- Job: end stop for the slewing axis of a robot arm. A lug on the turning part strikes it, and it passes the blow to a slide between rubber buffers.
- Datum: the floor on which slide and pin stand.
- Slide: 45 mm high, with a Ø25 through hole for the pin.
- Turning rim: underside at 74 mm. The floor is an unmachined casting, so keep at least 2 mm free. The lug hangs 12 mm below the rim.
- Load: 19 kN sideways from the lug, in either direction, in a rare crash.
- Service: it must come out upward, through a 30 mm wide notch in the rim, with nothing to grip from the side.
- Need: 200 a year.

The pin is a short cantilever out of the slide. At 71 mm long it ends 3 mm under the rim and still overlaps the lug by 9 mm, from 62 to 71 mm.

The blow lands about 21.5 mm above the slide: 19 kN × 21.5 mm = 408 N m. On Ø24.9 the section modulus is 1,516 mm³, so the stress is about 270 MPa. Pre-hardened 42CrMo4 yields far above that and needs no heat treatment after turning.

The diameter leaves 0.1 mm of play in the slide's hole, so the pin drops in and lifts out by hand. An M6 thread, 10 mm deep in the top, takes a screw as a puller. It ends above the slide and doesn't weaken the section that bends most. Both ends are chamfered 0.5 mm, and the pin is blackened.

The part in FreeCAD (millimetres):

```python
"""Stop pin. Stands in J1's stop slide, under the turret's rim; a screw in its top draws it out through the rim's notch."""

import FreeCAD as App
import Part
from FreeCAD import Vector

LEAD_IN = 0.5
RUNNING_PLAY = 0.1
PITCH = {2: 0.4, 3: 0.5, 4: 0.7, 5: 0.8, 6: 1, 8: 1.25, 10: 1.5, 16: 2}
DRILL_POINT = 0.3  # height of a 118 degree point, in diameters


def tapped(top, m, depth):
    """The tool for a blind tapped hole, down from the height top on the Z axis."""
    d = round(m - PITCH[m] + 0.01, 1)
    beyond = 2.5 * PITCH[m]
    point = DRILL_POINT * d
    thread = Part.makeCylinder(m / 2, depth, Vector(0, 0, top - depth))
    drill = Part.makeCylinder(d / 2, beyond, Vector(0, 0, top - depth - beyond))
    tip = Part.makeCone(0, d / 2, point, Vector(0, 0, top - depth - beyond - point))
    return thread.multiFuse([drill, tip]).removeSplitter()


RIM_UNDER = 140
BASE_DECK = (56, 66)
STOP_PIN_D = 25
STOP_PIN_GAP = 3
STOP_PIN_LENGTH = RIM_UNDER - STOP_PIN_GAP - BASE_DECK[1]

pin = Part.makeCylinder((STOP_PIN_D - RUNNING_PLAY) / 2, STOP_PIN_LENGTH)
pin = pin.makeChamfer(LEAD_IN, [e for e in pin.Edges if isinstance(e.Curve, Part.Circle)])
pin = pin.cut(tapped(STOP_PIN_LENGTH, 6, 10))

result = pin
Part.show(result)
```
